We need 20 a year of the piece that holds a robot's right rear castor. Take x forward from the robot's middle, and distances outward from its centreline. Two 40 mm square legs with M8 threads stand on it at x −265 and −320, 205 out. The castor bolts below at x −338, 205 out, holes 80 × 60, and brings 1 kN at up to 38 mm from its swivel. The battery tray passes 85 out and hangs from M5 screws at x −260 and −333, 100 out. A 200 mm drive wheel turns at x −150, 237 to 287 out, its axle 41 below the underside, and rises 18 mm while it swings 1.3 forward. The side light fixes at 345 out by M6 screws at x −272 and −300, 42 above the underside. A service pod needs M5 at x −412, 176 and 296 out; a fuse block M4 at x −363 and −413, 133 out. Behind x −372 cover ribs pass at 98 to 103 and 311 to 316 out, and bear on the piece's edge there. The cover's side starts at x −346, 341 to 345 out.

The outline follows from what has to pass it. I cut it from 8 mm aluminium 5052 by laser and bend one side up 58 mm for the side light.

- **Inner edge:** 88 mm out, 3 mm clear of the battery tray.
- **Wheel side:** cut back to x −258, about 12 mm from the tyre at full rise. A tongue stays under the front leg, so the leg keeps its full seat.
- **Rear:** a wing from 106 to 306 mm out carries pod and fuse block, and leaves gaps for the cover ribs on both sides.

The castor's contact can swing 36 mm behind the rear leg's face, so 1 kN gives 36 N·m. Over only the castor plate's 85 mm width that is 40 MPa, well under the alloy's yield.

Leg screws are countersunk from below so the castor seats flat. The small screws get threads in the plate.

CAD program (FreeCAD, mm):

```python
"""Right bridge."""

import math
import FreeCAD as App
import Part
from FreeCAD import Vector

BASE_Y = 345
NOSE_X = 356
SERVICE_Y = 236
SERVICE_SCREWS = [(-60, 56), (60, 56)]
RAIL_L, RAIL_Y = 680, 205
LEG_PAIR = (265, 320)  # two legs over each castor take a sill's blow as a couple
BRIDGE_T, BRIDGE_R, BRIDGE_END, BRIDGE_EDGE, BRIDGE_CORNER = 8, 12, 58, 372, 320
REAR_BRIDGE = (-428, -245)
REAR_WAIST = (-258, 226)
REAR_TUNNEL = 88
REAR_WING = (106, 306)
BRIDGE_SCREWS = [(-300, 183), (-272, 183)]  # x and z, in the bent ends
REAR_CASTOR = dict(x=-338, y=RAIL_Y, z=141, holes=(80, 60, 9))
TRAY_SCREWS = [(-333, 100), (-260, 100)]
POWER_AT = {"Distributor": (-388, -133)}  # on the rear bridges
POWER_HOLES = {"Distributor": [(-25, 0), (25, 0)]}


def castor_holes(c):
    return [(c["x"] + i * c["holes"][0] / 2, c["y"] + j * c["holes"][1] / 2) for i in (-1, 1) for j in (-1, 1)]


REAR_LEGS = [(-x, RAIL_Y) for x in LEG_PAIR]


def bore(d, at):
    return [Part.makeCylinder(d / 2, BRIDGE_T, Vector(x, y, 0)) for x, y in at]


def pocket(xs, ys, zs, corner):
    box = Part.makeBox(xs[1] - xs[0], ys[1] - ys[0], zs[1] - zs[0], Vector(xs[0], ys[0], zs[0]))
    upright = [e for e in box.Edges if abs(e.Vertexes[0].Z - e.Vertexes[1].Z) > 0.01]
    return box.makeFillet(corner, upright)


def countersink(d, clear, at):
    """For an ISO 10642 screw whose head lies flush with the plane."""
    head = 1.12 * d
    return bore(clear, at) + [Part.makeCone(head, 0, head, Vector(x, y, 0)) for x, y in at]


def bridge():
    """A plate under the legs, bent up at the side to carry the side lights. The end cover's ribs bear on its outer edge."""
    def at(y, z):
        return Vector(REAR_BRIDGE[0], y, z)

    outer = BRIDGE_R + BRIDGE_T
    y, z = BASE_Y - outer, outer  # centre of the bend
    k = math.sqrt(0.5)
    section = Part.Wire([
        Part.LineSegment(at(REAR_TUNNEL, 0), at(y, 0)).toShape(),
        Part.Arc(at(y, 0), at(y + k * outer, z - k * outer), at(BASE_Y, z)).toShape(),
        Part.LineSegment(at(BASE_Y, z), at(BASE_Y, BRIDGE_END)).toShape(),
        Part.LineSegment(at(BASE_Y, BRIDGE_END), at(BASE_Y - BRIDGE_T, BRIDGE_END)).toShape(),
        Part.LineSegment(at(BASE_Y - BRIDGE_T, BRIDGE_END), at(BASE_Y - BRIDGE_T, z)).toShape(),
        Part.Arc(at(BASE_Y - BRIDGE_T, z), at(y + k * BRIDGE_R, z - k * BRIDGE_R), at(y, BRIDGE_T)).toShape(),
        Part.LineSegment(at(y, BRIDGE_T), at(REAR_TUNNEL, BRIDGE_T)).toShape(),
        Part.LineSegment(at(REAR_TUNNEL, BRIDGE_T), at(REAR_TUNNEL, 0)).toShape(),
    ])
    plate = Part.Face(section).extrude(Vector(REAR_BRIDGE[1] - REAR_BRIDGE[0], 0, 0))

    # room for the end cover's sides
    plate = plate.cut(pocket((-RAIL_L, -RAIL_L / 2), (BRIDGE_CORNER, 2 * BASE_Y), (0, BRIDGE_END), 4))
    plate = plate.cut(bore(REAR_CASTOR["holes"][2], castor_holes(REAR_CASTOR)))
    for tool in countersink(8, 9, REAR_LEGS):
        plate = plate.cut(tool)
    plate = plate.cut(bore(5, TRAY_SCREWS))
    return plate.cut([
        Part.makeCylinder(3, BRIDGE_T, Vector(x, BASE_Y - BRIDGE_T, z - REAR_CASTOR["z"]), Vector(0, 1, 0))
        for x, z in BRIDGE_SCREWS
    ])


POWER_SCREWS = [(x + dx, y + dy) for name, (x, y) in POWER_AT.items() for dx, dy in POWER_HOLES[name]]
SERVICE_HOLES = [(-NOSE_X - out, SERVICE_Y + side) for side, out in SERVICE_SCREWS]


def rear_bridge():
    """The left one. The battery slides out between the two, and each has a wing for a service pod."""
    plate = bridge()
    plate = plate.cut(pocket((REAR_WAIST[0], 0), (REAR_WAIST[1], 2 * BASE_Y), (0, BRIDGE_END), 8))  # room for the drive wheel
    for ys in ((0, REAR_WING[0]), (REAR_WING[1], 2 * BASE_Y)):  # the cover's ribs pass on both sides of the wing
        plate = plate.cut(pocket((-RAIL_L, -BRIDGE_EDGE), ys, (0, BRIDGE_T), 2))
    corners = [e for e in plate.Edges
               if abs(e.CenterOfMass.x - REAR_BRIDGE[0]) < 0.01 and abs(e.Length - BRIDGE_T) < 0.01]
    plate = plate.makeFillet(8, corners)
    return plate.cut(bore(5, SERVICE_HOLES))


plate = rear_bridge().mirror(Vector(0, 0, 0), Vector(0, 1, 0))
result = plate.cut(bore(4, POWER_SCREWS))
Part.show(result)
```
